A robot's link turns on a pin at its lower eye, and this cap closes the eye's open side to keep grease in and dirt out. The eye's face is the datum: it is 110 mm across, as the cast eye tapers from 112 mm at its middle, with an 80 mm bore and four M5 threads on a 95 mm circle. The bearing in the bore lies 10 mm below the face. On the pin's end, a washer 61 mm across stands 6 mm out of the face and the head of its M12 screw, 18 mm across, stands 8 mm out. Both turn against the link and must not touch the cap. The cap carries no working load. One goes on each robot, 600 a year.

The cap needs a hollow that clears the turning washer and screw. It is 70 mm across, 4.5 mm clear of the washer all round, and its floor lies 9 mm above the eye's face, 1 mm over the screw head. A 7 mm crown above that makes the flange 16 mm thick.

A spigot of 79.94 mm enters the bore by 6 mm. It centres the cap and stops 4 mm short of the bearing, so the cap can't press on it. The flange matches the eye's full 112 mm, and a 1 mm chamfer brings its foot down to the face's 110 mm.

The four M5 heads are sunk 6 mm, so nothing stands out to catch a cable.

A pressed cap would need a tool that 600 a year hardly repays. This one is turned from C45 bar, drilled and blackened.

The part in CadQuery (millimetres):

```python
"""Link cap. z = 0 is the middle of the link's thickness; the eye's face lies at z = 38 and the cap's top at z = 54."""

import cadquery as cq

SLIP = 0.06  # comes off a spigot
CLEARANCE = {5: 5.5}
COUNTERBORE = {5: 10}

LINK_BEARING_OUTER = 80  # tapered roller bearing 32010
EYE_R = 56
EYE_HALF = 38
THICK = 16
SPIGOT = 6
EDGE = 1
SCREW, SUNK = 5, 6  # ISO 4762 screws
SCREW_CIRCLE = 95

# Flange
flange = (
    cq.Workplane("XY", origin=(0, 0, EYE_HALF))
    .circle(EYE_R)
    .extrude(THICK)
    .edges("%CIRCLE")
    .chamfer(EDGE)
)

# Spigot and its recess
spigot = (
    cq.Workplane("XY", origin=(0, 0, EYE_HALF - SPIGOT))
    .circle((LINK_BEARING_OUTER - SLIP) / 2)
    .extrude(SPIGOT)
)
recess = (
    cq.Workplane("XY", origin=(0, 0, EYE_HALF - SPIGOT))
    .circle(70 / 2)
    .extrude(SPIGOT + 9)
)
cap = flange.union(spigot).cut(recess).faces("<Z").edges().chamfer(EDGE)

# Clearance holes on a bolt circle that straddles the x axis, drilled from the side of the heads
result = (
    cap.faces(">Z")
    .workplane(origin=(0, 0, EYE_HALF + THICK))
    .polarArray(SCREW_CIRCLE / 2, 45, 360, 4)
    .cboreHole(CLEARANCE[SCREW], COUNTERBORE[SCREW], SUNK)
)
```
